A parking brake must hold a manipulator's tool against turning about its upright axis. Two lined pads, 30 mm across and 79 mm from that axis, squeeze this part with 900 N at a friction of 0.4. One pad is fixed in the caliper, so the part must be able to shift a little along the axis. It hangs under a housing from four shoulder screws, 6 mm across and 6 mm long in the shoulder, on a 93 mm circle. A 62 mm shaft turns inside it, whose 70 mm collar it must pass when it is fitted from below, and the caliper's throat ends 98 mm from the axis. The air is dusty and at times damp. 150 a year.

Rust on a disc that stands still for days would mar the linings, so I use stainless 420, cut by laser from 6 mm plate and ground on both faces to 5.7 mm.

That thickness lets it float. On 6 mm shoulders it has 0.3 mm of play along the axis, so it can move against the fixed pad and both pads bite. The four holes are 6.2 mm.

The pads reach out to 94 mm from the axis. A diameter of 190 mm covers them and stays 3 mm clear of the caliper's throat. The 72 mm bore passes the collar with 1 mm to spare all round.

The brake holds 2 × 0.4 × 900 × 0.079 = 57 Nm. On the screws' circle that is about 300 N each. The pads grip on one side only, so their 720 N of friction also pushes the disc sideways, with 180 N more on each screw. The two add up on a screw in line with the pads: about 490 N, or 14 MPa on the edge of its hole, which is still little for this steel.

The part in build123d (millimetres):

```python
"""Swivel disc."""

import math
from build123d import *

X = Vector(1, 0, 0)
Z = Vector(0, 0, 1)
UP = (Align.CENTER, Align.CENTER, Align.MIN)
DISC_T = 5.7
SWIVEL_DISC_D = 190
HOUSING_PCD = 93
COLLAR_D = 70


def at(x, y, z, way=Z):
    """A place whose z axis points along way."""
    return Plane((x, y, z), x_dir=Z.cross(way) if way.X else X, z_dir=way).location


def polar(radius, angle):
    return radius * math.cos(math.radians(angle)), radius * math.sin(math.radians(angle))


def circle_of(count, pcd, z, way=Z, start=0):
    return [at(*polar(pcd / 2, start + 360 * k / count), z, way) for k in range(count)]


def holes(d, *spots):
    """Right through, along z."""
    with Locations(*spots):
        Hole(d / 2)


with BuildPart() as disc:
    Cylinder(SWIVEL_DISC_D / 2, DISC_T, align=UP)
    holes(COLLAR_D + 2, (0, 0))
    holes(6.2, *circle_of(4, HOUSING_PCD, 0, start=45))

result = disc.part
```
